Each powered joint of a worn lifting frame has a motor that stands up from a round drive disc. It needs a cover over the motor's end and the plugs beside it. Heights count from the disc's face, radii from the motor's axis.

- Flange: 85 mm across, up to 3.5, with sixteen M3 cap screws on a 78 mm circle.
- Barrel: 68 across, up to 27. It may stay bare.
- Motor: 60 across, with an end plate of 61.6 whose top is at 56. Three M2.5 threads lie under holes in that plate, on a 55 circle, one of them square to the plugs.
- Plugs: on one side, out to a radius of 46.5, up to 11.2 to either side of their middle line, from 22 to 40 high.
- A 6 mm cable comes in radially on the plugs' side, 6.1 high, in a slit rubber grommet with a 9 mm neck.
- The cable stays plugged in while the cover goes on.
- It is the suit's widest point, so keep it low. 80 a year.

The cover is a round hood with a nose on one side, thin all over. For 80 a year I sinter it in PA12 and dye it, so nose, notch and countersinks come without a mould.

The hood is 65 across with 1.5 mm walls, which leaves 0.2 mm round the end plate. It begins just above the barrel and leaves that bare. Its top is 2 mm thick, so it ends 58 above the disc. A shallow step of 0.6 mm marks the middle.

Only the nose runs down to the disc. It is 26 wide and reaches out to 49, which leaves 1 mm beyond the plugs, and its upper corner is sloped off. The flange's screw heads need no pockets: two stand inside the nose, 1.7 mm from its walls, and the others outside it.

The cable's notch opens downward, so the cap slides over a cable that is already plugged in, with its grommet. Three countersunk M2.5 screws go through cap and end plate into the motor housing.

The part in build123d (millimetres):

```python
"""Motor cap. z runs along the motor's axis, away from the disc, whose face lies at z = 20; x points to the plugs."""

import math
from functools import cache
from build123d import *

CLEARANCE = {2.5: 2.9, 3: 3.4, 4: 4.5, 5: 5.5, 6: 6.6}
SUNK_HEAD = 2.24  # ISO 10642: head over thread
GROMMET = (6, 9, 12, 1.55)  # slit grommet that grips a 6 mm cable: bore, neck, flanges, and the gap between them
DISC_TOP = 20
FLANGE_D = 85
FLANGE_T = 3.5
FLANGE_PCD = 78
FLANGE_N = 16
BARREL_D = 68
BARREL_TOP = 47
MOTOR_TOP = 74
SHIELD_T = 2
SHIELD_PCD = 55
CAP_D, CAP_WALL, CAP_TOP, CAP_STEP, NOSE_W, NOSE_END, NOSE_FOOT = 65, 1.5, 78, (46, 0.6), 26, 49, 20.3
CABLE_Z = DISC_TOP + GROMMET[2] / 2 + 0.1  # where the arm's cable enters the nose
DOWN = (Align.CENTER, Align.CENTER, Align.MAX)


def sin(degrees):
    return math.sin(math.radians(degrees))


def cos(degrees):
    return math.cos(math.radians(degrees))


def tan(degrees):
    return math.tan(math.radians(degrees))


def polar(radius, angle):
    return radius * cos(angle), radius * sin(angle)


def circle_of(diameter, count, start=0):
    return [polar(diameter / 2, start + 360 * k / count) for k in range(count)]


def outline(*corners, chamfers=False):
    """A face through corners (x, y) or (x, y, size); size is the corner's radius, or its chamfer."""
    points, edges, ends = [Vector(c[0], c[1]) for c in corners], [], []
    for k, corner in enumerate(corners):
        here = points[k]
        back, on = (points[k - 1] - here).normalized(), (points[(k + 1) % len(points)] - here).normalized()
        size, half = corner[2] if len(corner) > 2 else 0, back.get_angle(on) / 2
        cut = size if chamfers or not size else size / tan(half)
        ends.append((here + back * cut, here + on * cut))
        if size and chamfers:
            edges.append(Edge.make_line(*ends[-1]))
        elif size:
            edges.append(Edge.make_three_point_arc(ends[-1][0], here + (back + on).normalized() * (size / sin(half) - size), ends[-1][1]))
    edges += [Edge.make_line(a[1], b[0]) for a, b in zip(ends, ends[1:] + ends[:1]) if (a[1] - b[0]).length > 1e-6]
    face = Face(Wire(edges))
    return face if face.normal_at().Z > 0 else -face


def prism(shape, plane, start, end, mode=Mode.ADD):
    """Extrudes a flat shape, laid on the plane, between two heights over it."""
    add([Solid.extrude(plane.offset(start) * face, plane.z_dir * (end - start)) for face in shape.faces()], mode=mode)


def drilled(d, depth):
    Cylinder(d / 2, depth, align=DOWN, mode=Mode.SUBTRACT)


def countersunk(d, depth):
    drilled(CLEARANCE[d], depth)
    Cone(0, SUNK_HEAD * d / 2, SUNK_HEAD * d / 2, align=DOWN, mode=Mode.SUBTRACT)


def round_inside(sketch, radius):
    """Rounds the inside corners of a sketch."""
    face = sketch.faces()[0]
    hollow = [v for v in sketch.vertices() if sum(face.is_inside(Vector(v) + Vector(*polar(0.05, 7 + 15 * k))) for k in range(24)) > 12]
    fillet(hollow, radius)


def cable_notch(width):
    """A notch that opens toward y, for a slit grommet whose middle lies at the origin."""
    return outline((-width / 2, 60), (-width / 2, -width / 2, width / 2), (width / 2, -width / 2, width / 2), (width / 2, 60))


FLANGE_HOLES = circle_of(FLANGE_PCD, FLANGE_N, 180 / FLANGE_N)
CAP_HOLES = circle_of(SHIELD_PCD, 3, 90)


def cap_outline(wall):
    with BuildSketch() as sketch:
        Circle(CAP_D / 2 - wall)
        add(outline((0, wall - NOSE_W / 2 - 3), (NOSE_END - wall, wall - NOSE_W / 2, 5 - wall), (NOSE_END - wall, NOSE_W / 2 - wall, 5 - wall), (0, NOSE_W / 2 + 3 - wall)))
        round_inside(sketch, 5 + wall)
    return sketch.sketch


@cache
def make_motor_cap():
    with BuildPart() as cap:
        prism(cap_outline(0), Plane.XY, NOSE_FOOT, CAP_TOP)
        prism(outline((NOSE_END - 9, CAP_TOP + 1), (NOSE_END + 1, CAP_TOP + 1), (NOSE_END + 1, CAP_TOP - 16)), Plane.XZ, -NOSE_W, NOSE_W, Mode.SUBTRACT)
        chamfer(cap.faces().sort_by(Axis.Z)[-1].edges(), 0.9)
        with BuildPart(mode=Mode.SUBTRACT):
            prism(cap_outline(CAP_WALL), Plane.XY, NOSE_FOOT, MOTOR_TOP + SHIELD_T)
            prism(outline((NOSE_END - 11.5, CAP_TOP + 1), (NOSE_END + 1, CAP_TOP + 1), (NOSE_END + 1, CAP_TOP - 20)), Plane.XZ, -NOSE_W, NOSE_W, Mode.SUBTRACT)
        with Locations((0, 0, BARREL_TOP + 0.3)):
            drilled(BARREL_D + 0.8, BARREL_TOP)
        with Locations((0, 0, DISC_TOP + FLANGE_T + 0.4)):
            drilled(FLANGE_D + 0.8, FLANGE_T + 1)
        with Locations((0, 0, CAP_TOP)):
            drilled(CAP_STEP[0], CAP_STEP[1])
        with Locations([(*p, DISC_TOP + FLANGE_T + 3.5) for p in FLANGE_HOLES]):
            drilled(7, 4)  # room round the flange's screw heads; it meets no wall
        with Locations([(*p, CAP_TOP) for p in CAP_HOLES]):
            countersunk(2.5, 4)
        prism(Pos(0, CABLE_Z) * cable_notch(GROMMET[1]).rotate(Axis.Z, 180), Plane.YZ, NOSE_END - CAP_WALL, NOSE_END, Mode.SUBTRACT)
    return cap.part


result = make_motor_cap()
```
